An encoder's glass disc has to be carried on the rear end of a motor shaft. Heights are from the rear bearing's inner ring, 12.5 mm across, against which this part stops.
- Shaft end: 4.98 mm across, up to 11.9 mm high, with a flat 2.15 mm from its axis, centred at 7.5 mm.
- Disc: 19.5 mm outside, 7 mm bore, 1 mm thick. A detector's face stands at 13.9 mm and wants 0.4 mm of air above the disc. The disc is glued after being shifted up to 0.2 mm to centre it.
- A round magnet, 4.95 x 1.5 mm, magnetised across, sits on the axis with its top at 13.9 mm. A sensor above reads it, so its field must not be disturbed.
- Up to 4.8 mm high, the part turns in an 11.6 mm hole.
- Up to 4500 r/min; 60,000 a year.

The air gap sets the height: 13.9 less 0.4 and 1 mm of glass puts the disc's shoulder at 12.5 mm. With the stop on the bearing ring, the gap needs no adjustment.

Brass C360 leaves the magnet's field alone and turns quickly from bar. Bore, disc seat and shoulder are cut in one chucking, so the disc runs square to the shaft.

The body is 10.5 mm across. That clears the 11.6 mm hole by 0.55 mm and gives the glue a ring 1.75 mm wide under the glass. The seat above is 6.6 mm in the disc's 7 mm bore: exactly the 0.2 mm of shift each way.

One 5 mm bore runs right through, for the shaft from below and the magnet from above. An M2 hole at 7.5 mm takes a set screw onto the flat. A 3 mm screw standing on the flat ends 5.15 mm from the axis, 0.1 mm below the surface.

The model, in CadQuery:

```python
"""Disc hub."""

import cadquery as cq

LEAD_IN = 0.3
TRIM = 0.2
STUB_D = 5
DISC_BORE = 7
HUB_D, HUB_L, HUB_SEAT_D, HUB_SEAT_H = 10.5, 12.5, DISC_BORE - 2 * TRIM, 1.4
SET_SCREW_Z = 7.5


def make_disc_hub():
    set_screw = (
        cq.Workplane("XZ", origin=(0, 0, SET_SCREW_Z))
        .circle(2 / 2)  # M2
        .extrude(-HUB_D)
    )
    return (
        cq.Workplane("XY")
        .circle(HUB_D / 2)
        .extrude(HUB_L)
        .faces(">Z")
        .workplane()
        .circle(HUB_SEAT_D / 2)
        .extrude(HUB_SEAT_H)
        .faces(">Z")
        .edges()
        .chamfer(LEAD_IN)
        .faces("<Z")
        .workplane()
        .cskHole(STUB_D, STUB_D + 2 * LEAD_IN, 90)
        .cut(set_screw)
    )


result = make_disc_hub()
```
